We need a running surface for a grease seal inside a robot joint. The seal, 22 x 32 x 5, is NBR and turns with the motor at up to 3,030 rpm. If it leaks, grease reaches the brake and electronics.

Datum: the flange face on which your part stands, z = 0.

- Inside it is an aluminium cable tube, 19.96 mm in diameter up to z = 4.5, then tapering inward. The two are to be joined for good.
- The seal's lip touches at z = 2.3. Its free diameter is 21.7 mm.
- At assembly the tube and your part enter the seal together, the end away from the flange first.
- Screw heads on the turning cam leave room up to z = 6.3.

There is no load beyond the lip's pressure. Yearly need: 12,000.

At 3,030 rpm the lip rubs at π × 0.022 × 3,030/60 = 3.5 m/s, always on the same line. The aluminium tube would wear there, so the track is a separate ring of 100Cr6, hardened to 60 HRC. It is turned, hardened and then plunge ground, which leaves no spiral to pump grease past the lip.

The bore is 20 mm and the track 22 mm, a 1 mm wall. That leaves 0.02 mm a side for adhesive on the tube.

The sleeve is 5.5 mm long. Its cylindrical track runs to 4.5 mm, so the lip at 2.3 mm has about 2 mm on either side. The last millimetre tapers at 20° to 21.3 mm, smaller than the free lip, so the seal slides on without folding. The bore's lower end has a 0.3 mm chamfer.

The part in OpenSCAD (millimetres):

```openscad
/* Large seal sleeve. */

$fn = 96;

// size 25 strain wave gear and output seal
cam_seal = [22, 32, 5];

// 85 mm motor
tube_r = 9.5;

// The inner seal's track, 60 HRC and plunge ground, with a lead-in for the lip. It stands on the flange.
module sleeve_section() {
    bore = tube_r + 0.5;
    track = cam_seal[0] / 2;
    top = cam_seal[2] + 0.5;
    chamfer = 0.3;

    polygon([
        [bore, chamfer],
        [bore + chamfer, 0],
        [track, 0],
        [track, top - 1],
        [track - tan(20), top],
        [bore, top]
    ]);
}

rotate_extrude() sleeve_section();
```
